This strut connects a corner of a truss block's upper frame to the hub under its grip plate. Measure from the strut's corner end: the corner socket's mouth is at 15 mm and the hub socket's mouth at 105 mm, both with 12.9 mm bores for a bonded joint, and the strut must reach 40 mm into the hub. A 2 mm pin crosses each socket 12 mm behind its mouth; the hub's pin is vertical and the corner's horizontal. In assembly the strut first lies 16 mm deeper in the hub, then slides out. In the worst case one strut carries 30 N at the hub, across its length. Forty a year, used indoors.

The strut has to slide through the hub's socket, so its outside stays one diameter from end to end. Half-inch stainless tube, 12.7 mm, leaves 0.1 mm all round for epoxy in the 12.9 mm bores. It is sawn to 145 mm, which gives 15 mm in the corner and 40 mm in the hub.

The 2.1 mm cross holes lie 3 mm from the corner end and 28 mm from the hub end, turned by 90° to suit the two pins.

The vertical hole at the hub is the weak section, since it removes metal from the top and bottom walls. With a 0.9 mm wall about 71 mm³ of section modulus remains. If the socket relieved nothing, 30 N × 102 mm would give 43 MPa, low for 304 stainless.

The part in build123d (millimetres):

```python
"""Hub tube. z runs along it from the corner end; y is vertical in the truss block."""

import math
from build123d import *

TUBE_D = 12.7
TUBE_WALL = 0.9
WINDOW_DEPTH = 12  # from the socket's mouth to the cross pin
TUBE_TAIL = 3  # from the cross pin to the tube's corner end
HUB_TUBE_DEPTH = 40  # in the disc hub, where the plate's load bends the tubes
HUB_TUBE = 145  # the upper half diagonals
CROSS_PIN_HOLE = 2.1  # through both walls of the tube


def heading(angle):
    return Vector(math.cos(math.radians(angle)), math.sin(math.radians(angle)), 0)


def pin_holes(length, tail=TUBE_TAIL, turn=0):
    """The mouths of a tube's two cross holes: z out of them. The second lies tail from the far end, and is turned against the first."""
    return [Plane(heading(angle) * (TUBE_D / 2) + Vector(0, 0, z), (0, 0, 1), heading(angle)).location for z, angle in ((TUBE_TAIL, 0), (length - tail, turn))]


HUB_TUBE_HOLES = pin_holes(HUB_TUBE, HUB_TUBE_DEPTH - WINDOW_DEPTH, 90)  # the hub's pin is vertical, the corner's horizontal
length = HUB_TUBE
holes = HUB_TUBE_HOLES

with BuildPart() as tube:
    with BuildSketch():
        Circle(TUBE_D / 2)
        Circle(TUBE_D / 2 - TUBE_WALL, mode=Mode.SUBTRACT)
    extrude(amount=length)
    with Locations(*holes):
        Hole(CROSS_PIN_HOLE / 2)

result = tube.part
```
